Each swivel caster of our vehicle passes through a round well in the base plate. The inside of the base must stay closed to dust and splashes (IP54) while the caster moves. Design the cover that does this.

Datum: the underside of the caster's carrying beam, on the swivel axis; depths count down.
- The caster's top plate is 60 x 60 mm with 6 mm corners, from 0 to 3 mm.
- Wheel and fork sweep a circle of 83 mm.
- The well is 94 mm across, from 40 to 50 mm deep.
- The beam is only 64 mm wide, so it doesn't cover the well.
- The beam rocks 1.3° each way about a pivot 14 mm deep and 88 mm to the side.
- An upright steel leg stands 49 mm from the axis, on the side away from the pivot.

Four casters a vehicle make 4,000 covers a year, for -20 to 50 °C.

The cover can't be fixed to both beam and plate, since the beam rocks. I let it ride with the beam and wipe the well. That asks for a soft, moulded cup, in TPE.

Its top is closed, because the beam is too narrow to shut it. A 60 mm square window fits round the caster's plate. It is the plate's own size, so it centres the cup but can't hold it. The top is therefore glued to the beam's underside all round the window, which also shuts that joint. The 2 mm wall widens downward with 1° of draft to 91.6 mm across. That leaves 1.2 mm to the well, more than the 0.7 mm by which rocking shifts the cup's end sideways. Inside, the wheel's sweep stays clear.

The last 5 mm flare to 97 mm and thin to 1 mm, so the lip presses on the well by 1.5 mm a side. It ends 45 mm down, at the plate's mid-thickness. Rocking moves its far edge 3.1 mm up or down, so it stays on the well's wall. Tilt lifts only the lip's upper 3.1 mm out of the well, and they still clear the steel leg by over 0.8 mm. A lip of 95 mm would press by only 0.5 mm a side. At full tilt it would open by about 0.2 mm on one side, and by about 0.5 mm at -20 °C, where the TPE has shrunk by some 0.3 mm a side. The 1.5 mm of the wider lip is more than the 1.0 mm that tilt and cold take away, so 0.5 mm of press is left. The splash test must judge that lip. Being wider than the well, it lands on the plate when the beam is lowered, so the fitter tucks it in all round with a blunt spatula. The gate is on the top, away from the lip.

The part in CadQuery (millimetres):

```python
"""Caster cup. Drawn downward from its top, whose window fits round the caster's plate. It rides with the beam, and its lip wipes the well in the chassis plate."""

import math
import cadquery as cq

DRAFT = 1
CHASSIS_Z = 20
CHASSIS_T = 10
CASTER_H = 70
CASTER_WELL = 94
LINER_T = 2

CUP_H, CUP_R, CUP_LIP = CASTER_H - CHASSIS_Z - CHASSIS_T / 2, CASTER_WELL / 2 - 1.2, (2.7, 5, 1)  # the lip's flare, height and thickness
CASTER_PLATE = (60, 60, 6)  # width, height and corner radius

lean, (flare, high, thin) = CUP_H * math.tan(math.radians(DRAFT)), CUP_LIP
width, height, corner = CASTER_PLATE

window = cq.Workplane("XY").rect(width, height).extrude(-LINER_T).edges("|Z").fillet(corner)

cup = (
    cq.Workplane("XZ")
    .polyline([
        (0, 0),
        (CUP_R - lean, 0),
        (CUP_R, high - CUP_H),
        (CUP_R + flare, -CUP_H),
        (CUP_R + flare - thin, -CUP_H),
        (CUP_R - LINER_T, high - CUP_H),
        (CUP_R - LINER_T - lean, -LINER_T),
        (0, -LINER_T),
    ])
    .close()
    .revolve(360, (0, 0, 0), (0, 1, 0))
    .edges("%CIRCLE").edges(">>Z[-2]").fillet(1)  # inside, under the top
    .edges("%CIRCLE").edges(">>Z").fillet(3)  # outside, round the top
    .cut(window)
)

result = cup
```
